Two pairs of plates cross like scissors in a lifting jack and turn on one pin. Distances are from the middle of the jack, the same on both sides.

- Inner arm plates: 32 to 47 mm.
- Outer frame plates with their bosses: 48 to 68 mm.
- All holes are 32 mm.
- A washer 46 mm across and 4 mm thick closes each end, under a 2.2 mm lock washer and an M10 × 25 bolt. The washers must not pinch the bosses.
- Force between the arm and the frame: 122 kN in all, while they turn up to 92 degrees against each other.
- The joint is exposed to dust and rain, and needs grease inside the arm's holes, with nothing sticking out to be knocked off.
- Yearly need: 1,500.

Bending sizes this pin. Half the force, 61 kN, acts over 18.5 mm between the middles of the inner and outer bearings. At 31.9 mm in diameter that gives 354 MPa in the solid middle. I use 42CrMo4, turned, induction hardened and ground for wear, with a blackened finish that takes little off the 0.1 mm of play.

It is 137 mm long, so it stands 0.5 mm proud of each boss and the washers tighten on the pin alone.

The M10 holes double as grease cups. Each is drilled 32 mm deep and threaded for 22 mm, and the bolt enters less than 19 mm. A 4 mm cross hole, 39.5 mm from the middle, leads from the space behind the bolt to the arm plate's hole. Screwing the bolt in pushes grease to the bearing.

The part in CadQuery (millimetres):

```python
"""Centre pin."""

import cadquery as cq

POINT = 0.3  # length of a drill's point, in diameters
PLATE = 15
ARM_IN, FRAME_IN = 32, 48
FRAME_OUT = FRAME_IN + PLATE
BOSS_T = 5
CENTRE_D = 31.9
CENTRE_HALF = FRAME_OUT + BOSS_T + 0.5
CENTRE_DRILL, CENTRE_TAP, GREASE_Y, GREASE_D = 32, 22, ARM_IN + PLATE / 2, 4  # its bolts' holes are grease cups that feed the eyes

pin = (
    cq.Workplane("XY")
    .circle(CENTRE_D / 2)
    .extrude(CENTRE_HALF, both=True)
    .faces("<Z or >Z")
    .edges()
    .chamfer(1)
)

# tapped hole in the top end, with the drill's point
bolt_hole = (
    cq.Workplane("XZ")
    .polyline([
        (0, CENTRE_HALF),
        (10 / 2, CENTRE_HALF),
        (10 / 2, CENTRE_HALF - CENTRE_TAP),
        (8.5 / 2, CENTRE_HALF - CENTRE_TAP),
        (8.5 / 2, CENTRE_HALF - CENTRE_DRILL),
        (0, CENTRE_HALF - CENTRE_DRILL - POINT * 8.5),
    ])
    .close()
    .revolve(360, (0, 0, 0), (0, 1, 0))
)

# grease ways, from the bolts' holes out to the eyes
grease_ways = (
    cq.Workplane("YZ")
    .pushPoints([(0, -GREASE_Y), (0, GREASE_Y)])
    .circle(GREASE_D / 2)
    .extrude(CENTRE_D)
)

result = pin.cut(bolt_hole).cut(bolt_hole.mirror("XY")).cut(grease_ways)
```
